Two of these brackets, one on its output face and one on its rear face, hold a shoulder servo between the parallel front and back walls of a small robot's torso, and pass on its 1.47 N m stall torque. The walls' inner faces are 40.5 mm apart with the servo midway; its case is 20 mm wide between them, 40.5 mm deep along its axis, and reaches 10 mm above the axis and 30 mm below. Each face has M2 threads 20 mm below the axis at ±7.25 mm and 27.25 mm below on the centreline, and about the axis the output face has a round cover 15 mm across, the rear face a boss 10 mm across with a thinner spigot on it; each wall brings M3 screws 12.75 mm from the case's mid-depth, 5 mm above and 25 mm below the axis, and no spanner reaches behind them once the torso is closed. The robot is used indoors, and 4,000 brackets are needed a year.

The bracket must join a servo face to two walls at right angles to it, so I make it a channel: 1.5 mm 5052, laser-cut, with two flanges folded on the brake.

The web lies on the servo's face. It is as long as the case, 40 mm, and 40.5 mm wide outside, so the flanges meet both walls. A 16 mm bore clears the round cover by 0.5 mm all round. On the rear face it clears the boss by 3 mm, so one shape serves both faces.

The flanges are 15 mm deep and turn back over the servo, so of the bracket only the web lies beyond its face. The wall screws meet them 9 mm from the web's outer face. Each flange has two 4.2 mm holes for clinch nuts, since a loose nut couldn't be held there. Between flange and servo there are 8.75 mm, enough for the nuts and the screw ends.

The model, in CadQuery:

```python
"""Shoulder mount. A channel on each face of the shoulder servo, between the torso plates.
The servo's axis is x = y = 0 and +x is up; z = 0 is the web's outer face, with the servo at +z."""

import cadquery as cq

T = 1.5  # sheet
BEND_R = 1.5  # inside the bends
M2_HOLE = 2.4
CLINCH_HOLE = 4.2
SERVO_L = 40
SERVO_H = 40.5
SERVO_NOSE = 10  # from the axis to the nearer end
FIX_X = -20
FIX_STEP = 7.25
ROW_FIX = [(FIX_X, -FIX_STEP), (FIX_X, FIX_STEP)]
END_FIX = [(FIX_X - FIX_STEP, 0)]
FRONT_FIX = ROW_FIX + END_FIX
HOLDER_R = 2
MOUNT_FLANGE, MOUNT_HOLE, MOUNT_PITCH, MOUNT_BORE = 15, 9, 30, 16  # shoulder mount


def block(width, z, radius):
    """A block as long as the servo, from z up, with its lower long edges rounded."""
    return (
        cq.Workplane("XY", origin=(middle, 0, z))
        .box(SERVO_L, width, MOUNT_FLANGE, centered=(True, True, False))
        .edges("|X and <Z")
        .fillet(radius)
    )


middle = SERVO_NOSE - SERVO_L / 2
mount = block(SERVO_H, 0, BEND_R + T).cut(block(SERVO_H - 2 * T, T, BEND_R))
mount = mount.edges("|Y").edges(">Z").fillet(HOLDER_R)
mount = (
    mount.copyWorkplane(cq.Workplane("XY"))
    .circle(MOUNT_BORE / 2)
    .pushPoints(FRONT_FIX)
    .circle(M2_HOLE / 2)
    .cutThruAll()
)
mount = (
    mount.copyWorkplane(cq.Workplane("XZ"))
    .center(middle, MOUNT_HOLE)
    .rarray(MOUNT_PITCH, 1, 2, 1)
    .circle(CLINCH_HOLE / 2)
    .cutThruAll()
)

result = mount
```
